At the lowest point of a spraying drone's chemical tank, a removable cap must close the sump and carry the outlet to the pump. The neck points down, is 37 mm outside and 17 mm long, and has two turns of right-hand thread, 40 mm over the crests, 4 mm pitch, 15 degree flanks. Between its rim and the cap lies a rubber ring, 40 x 28 x 2 mm, squeezed to 1.7 mm, which also holds a strainer with a 28.7 mm rim. A brass elbow with a 7 mm long G1/4 thread screws in from below and is tugged by its hose; the crew takes the cap off by hand to clean the strainer. Yearly need: 100.

The outlet thread settles the material. A brass G1/4 stud under hose pull would slowly work loose in a soft plastic that creeps, so I use acetal, which holds a cut thread well. A hundred a year are turned from rod, the port tapped and the flutes milled.

The floor is 8 mm thick, so the elbow's 7 mm of thread is fully engaged and doesn't reach the strainer. Its flat inner face seats the rubber ring and the strainer's rim.

The bore clears the neck by 0.4 mm all round, and the thread groove is wider than the moulded rib. A 5 mm deep relief behind the thread gives the ring a flat seat right to its edge.

At 14 mm deep, the cap stops short of the tank's funnel. The outside is 48 mm, with twelve shallow flutes for the fingers, ending 6 mm from the mouth to leave a plain rim.

The model, in CadQuery:

```python
"""Sump cap."""

import math
import cadquery as cq

SUMP_D = 37
SUMP_CAP = dict(core=SUMP_D, major=40, pitch=4, outer=48, depth=14, floor=8, relief=5)  # symmetrical trapezoidal thread, 40 over the neck's crests, pitch 4
THREAD_FLANK = 15
THREAD_PLAY = 0.4
THREAD_CREST = 0.3
THREAD_TROUGH = 0.4
THREAD_CHAMFER = 1.3  # blunts both ends of a cap's thread
CAP_GAP = 1.7
FLUTES, FLUTE_D, FLUTE_DEPTH, FLUTE_RIM = 12, 8, 1.5, 6  # the caps' grip
OUTLET_D = 13.16


def half_section(points):
    """The outline of (radius, z) points that a round piece is revolved from."""
    return cq.Workplane("XZ").polyline(points).close()


FLANK = math.tan(math.radians(THREAD_FLANK))


def thread_turns(inner, outer, crest, pitch, z, count):
    """Turns of a right-handed trapezoidal rib, its middle at z where it starts on +x."""
    root = crest + 2 * (outer - inner) * FLANK
    section = half_section([(inner, -root / 2), (outer, -crest / 2), (outer, crest / 2), (inner, root / 2)])
    turn = section.sweep(cq.Wire.makeHelix(pitch, pitch, outer), isFrenet=True)
    return [turn.translate((0, 0, z + k * pitch)) for k in range(count)]


def trough_z(pitch):
    """Where a cap's trough passes +x: screwed home, its flank bears on the neck's rib."""
    return CAP_GAP + pitch / 2 - (THREAD_TROUGH - THREAD_CREST) * pitch / 2 - THREAD_PLAY * FLANK + 0.03


def cap_profiles(core, major, pitch, outer, depth, floor, relief):
    """Outside and bore of a screw cap: the gasket's seat at z = 0, the mouth above."""
    r, bore, free = outer / 2, core / 2 + THREAD_PLAY, major / 2 + THREAD_PLAY + 0.2
    return ([(r - 2, -floor), (r, 2 - floor), (r, depth - 0.5), (r - 0.5, depth)],
            [(free, depth), (bore, depth - THREAD_CHAMFER), (bore, relief + THREAD_CHAMFER), (free, relief), (free, 0)])


def screw_cap(sizes, port):
    outside, bore = cap_profiles(**sizes)
    cap = half_section([(0, -sizes["floor"]), *outside, *bore, (0, 0)]).revolve(360, (0, 0, 0), (0, 1, 0))
    pitch = sizes["pitch"]
    for turn in thread_turns(bore[1][0] - 0.5, sizes["major"] / 2 + THREAD_PLAY, THREAD_TROUGH * pitch, pitch, trough_z(pitch), math.ceil(sizes["depth"] / pitch)):
        cap = cap.cut(turn)
    cap = cap.cut(cq.Workplane("XY").circle(port / 2).extrude(-sizes["floor"]))
    flutes = (
        cq.Workplane("XY", origin=(0, 0, sizes["depth"] - FLUTE_RIM))
        .polarArray((sizes["outer"] + FLUTE_D) / 2 - FLUTE_DEPTH, 0, 360, FLUTES)
        .circle(FLUTE_D / 2)
        .extrude(-sizes["depth"] - sizes["floor"])
    )
    return cap.cut(flutes)


result = screw_cap(SUMP_CAP, OUTLET_D)
```
